The flap of an exhaust rain cap turns on a fixed stainless pin, in soot and rain beside a 400 °C lid. Nobody will oil it. We need the bearing between flap and pin, 50,000 a year.

Datum: the middle plane of the flap, square to the pin.

- Pin: 6 mm diameter, running between two cheeks whose inner faces are 11.5 mm either side of the datum.
- Flap arm: two 1 mm plates, welded face to face on the datum after the bearing is in. Around the pin each bulges outward, so its 12 mm hole lies between 1.5 and 2.5 mm from the datum. The hollow between the bulges is 3 mm long and at least 18 mm across.
- The bearing turns with the plates and must never work its way out of them.
- The lid's centre, 47.5 mm from the pin, may swing no more than 1 mm to either side through play in the bearing.
- The flap weighs 1.3 N and has to fall freely under its own weight.

Sintered bronze with graphite runs dry, so it needs no oil. Powder pressing also forms the stepped shape directly.

The bore is 6.3 mm. That 0.3 mm of play leaves room for soot, and length keeps it from turning into wobble: over 22.1 mm the lid's centre swings 47.5 × 0.3 / 22.1 = 0.64 mm. The same length leaves 0.9 mm of side play between the cheeks.

Outside it is 12.08 mm, a 0.08 mm press fit in both plates, with 0.4 mm chamfers to start the plates on. A middle collar, 15.5 mm across, can't pass the 12 mm holes, so the welded plates trap it even if the press fit works loose. The collar is 2.7 mm long in a 3 mm hollow, so it can't hold the plates apart while they are welded.

The wall is 2.9 mm, which keeps the length under eight times the wall, as pressing asks.

The part in CadQuery (millimetres):

```python
"""Bush. Reaches from cheek to cheek; the arm plates are pressed on from both ends, over the collar."""

import cadquery as cq

CHEEK_GAP = 23
RIVET_D = 6
PLAY, SIDE_PLAY = 0.3, 0.9  # loose, for soot
BOSS_H = 1.5
BOSS_HOLE = 12
BUSH_D, BUSH_L, BUSH_LEAD = BOSS_HOLE + 0.08, CHEEK_GAP - SIDE_PLAY, 0.4  # a press fit in the shaved holes of both bosses
COLLAR_D, COLLAR_L = 15.5, 2 * BOSS_H - 0.3  # shut in between the bosses, too thin to hold the plates apart

collar = cq.Workplane("XY").cylinder(COLLAR_L, COLLAR_D / 2)

bush = (
    cq.Workplane("XY")
    .cylinder(BUSH_L, BUSH_D / 2)
    .edges("%CIRCLE")
    .chamfer(BUSH_LEAD)
    .union(collar)
    .faces(">Z")
    .workplane()
    .hole(RIVET_D + PLAY)
)

result = bush
```
